- Job: carry the air and electrical inlet units low on a steel mast post.
- Datum: the post's centreline, 645 mm above the floor. Across counts positive to the right, as one faces the plate. The post is a painted, welded S235 tube, 114.3 mm square. Its outer face is free from 300 to 930 mm above the floor.
- Connector box, 1.8 kg: M5 screws at ±105 across, 105 and 205 below.
- Air service unit, 1.5 kg: M5 at ±80 across, 25 and 85 above.
- Safety valve, 1.1 kg: M5 at -108 and +12 across, 165 and 225 above.
- Earth lug: M6 at +108 across, 5 below.
- The units have 7 mm thick ears and M5 × 12 screws. Nothing inside the post can be reached.
- Also takes the push of a hand on plugs and the shut-off valve. Dry hall.
- Five a year.

Three units wider than the post need one common face. Two of their screws land on the post and can have no nuts behind, so all twelve get threads in the plate. A flat S235 plate welds straight to the post. It is laser-cut to 240 × 490 mm with 10 mm corners, which leaves at least 12 mm from any screw's centre to an edge. It overhangs the post by 63 mm on each side.

The thickness is 6.35 mm. An M5 × 12 screw through a 7 mm ear enters 5 mm, so it gets a full diameter of thread and still stops short of the post wall where the two overlap. The 4.4 kg of units hardly loads it.

The twelve M5 threads and the M6 earth thread are tapped before welding, because the post then closes two of them from behind. The plate is then painted, with the earth spot masked.

The model, in build123d:

```python
"""Supply plate. Its origin is the datum, on the post's outer face; x points right as one faces the plate, y up, z away from the post."""

from math import radians, tan
from typing import NamedTuple
from build123d import *

X, Y, Z = (1, 0, 0), (0, 1, 0), (0, 0, 1)
NZ = (0, 0, -1)
MEDIUM = 6.35
G18 = (9.728, 0.907)
PITCH = {3: 0.5, 4: 0.7, 5: 0.8, 6: 1, 8: 1.25, 10: 1.5, 12: 1.75, 16: 2, G18[0]: G18[1]}
TAP_DRILL = {4: 3.3, 5: 4.2, 6: 5, 8: 6.8, 10: 8.5, 12: 10.2, 16: 14, G18[0]: 8.8}
SUPPLY_SIZE = (240, 490)
BOX_UP = -155
BOX_SCREWS = (210, 100)
SERVICE_UP = 55
SERVICE_SCREWS = (160, 60)
SERVICE = (140, 46, 56)
EARTH = (108, -5)
CHECK_L = 28
SAFETY, SAFETY_UP, SAFETY_SCREWS = (100, 56, 56), 195, (120, 60)
SAFETY_ACROSS = (SAFETY[0] - SERVICE[0]) / 2 - CHECK_L


class Holes(NamedTuple):
    """Holes of one size in one face. kind: cut (with the outline), drilled, tapped or reamed."""
    kind: str
    d: float
    points: list
    along: tuple
    depth: float
    sink: float = 0
    blind: bool = False

    @property
    def core(self):
        return TAP_DRILL[self.d] if self.kind == "tapped" else self.d

    @property
    def drilled_depth(self):
        return self.depth + 3 * PITCH.get(self.d, 1) if self.blind else self.depth


def at(x=0, y=0, z=0, up=Z, right=None):
    """A place: its origin, and where its own z and x point."""
    return Plane((x, y, z), right or (Y if up[0] and not up[1] else Z if up[0] else X), up).location


def grid(pitches, centre=(0, 0)):
    """The corners of a rectangle; two points if one pitch is 0."""
    across, up = (sorted({-p / 2, p / 2}) for p in pitches)
    return [(centre[0] + u, centre[1] + v) for v in up for u in across]


def through(kind, d, points, thickness, sink=0):
    """Holes through a flat piece, from its top face."""
    return Holes(kind, d, [(x, y, thickness) for x, y in points], NZ, thickness, sink)


def drill(*sets):
    """Cuts holes into the part that is being built."""
    for holes in sets:
        up = tuple(-a for a in holes.along)
        with Locations(*[at(*p, up=up) for p in holes.points]):
            Cylinder(holes.d / 2, holes.depth, align=HANGING, mode=Mode.SUBTRACT)
            if holes.sink:
                Cone(holes.d / 2, holes.sink / 2, (holes.sink - holes.d) / 2, align=HANGING, mode=Mode.SUBTRACT)
            if holes.blind:
                Cylinder(holes.core / 2, holes.drilled_depth, align=HANGING, mode=Mode.SUBTRACT)
                with Locations((0, 0, -holes.drilled_depth)):
                    Cone(0, holes.core / 2, holes.core / 2 / tan(radians(59)), align=HANGING, mode=Mode.SUBTRACT)


HANGING = (Align.CENTER, Align.CENTER, Align.MAX)


def rectangular_plate(w, h, thickness, holes=(), r=3):
    with BuildPart() as plate:
        with BuildSketch():
            RectangleRounded(w, h, r)
        extrude(amount=thickness)
        drill(*holes)
    return plate.part


SUPPLY_SCREWS = grid(BOX_SCREWS, (0, BOX_UP)) + grid(SERVICE_SCREWS, (0, SERVICE_UP)) + grid(SAFETY_SCREWS, (SAFETY_ACROSS, SAFETY_UP))
SUPPLY_PLATE_HOLES = [through("tapped", 5, SUPPLY_SCREWS, MEDIUM), through("tapped", 6, [EARTH], MEDIUM)]

result = rectangular_plate(*SUPPLY_SIZE, MEDIUM, SUPPLY_PLATE_HOLES, r=10)
```
